This sheet is repeated to make the 144 mm laminated core of an eight-pole servo motor's stator, which is also the motor's outer wall. Inside it turns a rotor of 106.6 mm diameter, with a gap field of 0.56 T at 133 Hz. The winding has 18 coils, each side with 11 turns of 4.3 mm² in a 0.25 mm paper liner, one side to a slot. Housings with an octagonal outline, 170 mm across the flats, join both ends. Four 9 mm steel bars run through the core at 86 mm radius, at 67.5 degrees and every 90 degrees on, and are welded to it from outside. The maker needs 1,440,000 sheets a year; its dies give one piece a stroke.

At 133 Hz, 0.5 mm electrical steel keeps the iron loss moderate, and at this number only a progressive die makes sense.

The outline follows the housings. The bars' corners lie outside a 170 mm circle, so the octagon is what gives them steel: a 9.1 mm hole leaves 1.2 mm outside it at the corner, thin enough for a weld to melt through.

A 108 mm bore leaves a 0.7 mm air gap. Eighteen coils have 36 sides, hence 36 slots. The teeth are parallel and 5 mm wide. Each gathers the field of a 9.4 mm pitch, so it runs at about 0.56 x 9.4 / 5 = 1.05 T. The slots reach 75 mm radius and leave 10 mm of steel to the flats for the flux between poles.

Each slot has about 120 mm², of which 47 mm² is copper: 39 %, which can be wound in place. Its mouth narrows to 3 mm, so the wires go in but the gap stays mostly iron.

The model, in CadQuery:

```python
"""Stator lamination."""

import math
import cadquery as cq

BODY = 170  # across the flats of the octagon
CORNER_R = 3
BOLT_R = 86  # the steel bars stand in four corners of the octagon
TIE_CORNER = 67.5
SHEET = 0.5
BORE_R, SLOTS, SLOT_R, SLOT_NECK_R, SLOT_MOUTH, TOOTH = 54, 36, 75, 56, 3, 5
SLOT_ANGLE = 360 / SLOTS
BAR_HOLE = 9.1


def polar(r, angle):
    return r * math.cos(math.radians(angle)), r * math.sin(math.radians(angle))


def ring_of(r, count, start):
    return [polar(r, start + 360 * k / count) for k in range(count)]


def both_sides(half):
    """Corner points above the X axis, after their mirror image."""
    return [(x, -y) for x, y in reversed(half)] + list(half)


def tan(angle):
    return math.tan(math.radians(angle))


def octagon(across):
    return ring_of(across / 2 / math.cos(math.radians(22.5)), 8, 22.5)


TIE_BOLTS = ring_of(BOLT_R, 4, TIE_CORNER)


def slot_side(r):
    """Half the width of a slot between parallel teeth."""
    return r * tan(SLOT_ANGLE / 2) - TOOTH / 2


SLOT_OUTLINE = both_sides([(SLOT_R, slot_side(SLOT_R)), (SLOT_NECK_R, slot_side(SLOT_NECK_R)), (BORE_R + 1, SLOT_MOUTH / 2), (BORE_R - 1, SLOT_MOUTH / 2)])

slot = cq.Workplane("XY").polyline(SLOT_OUTLINE).close().extrude(SHEET).edges("|Z and >X").fillet(2.5)
slots = (
    cq.Workplane("XY")
    .polarArray(0, SLOT_ANGLE / 2, 360, SLOTS)
    .eachpoint(lambda loc: slot.val().moved(loc))
)

result = (
    cq.Workplane("XY")
    .polyline(octagon(BODY))
    .close()
    .extrude(SHEET)
    .edges("|Z")
    .fillet(CORNER_R)
    .faces(">Z")
    .workplane(origin=(0, 0, SHEET))
    .hole(2 * BORE_R)
    .pushPoints(TIE_BOLTS)
    .hole(BAR_HOLE)
    .cut(slots)
)
```
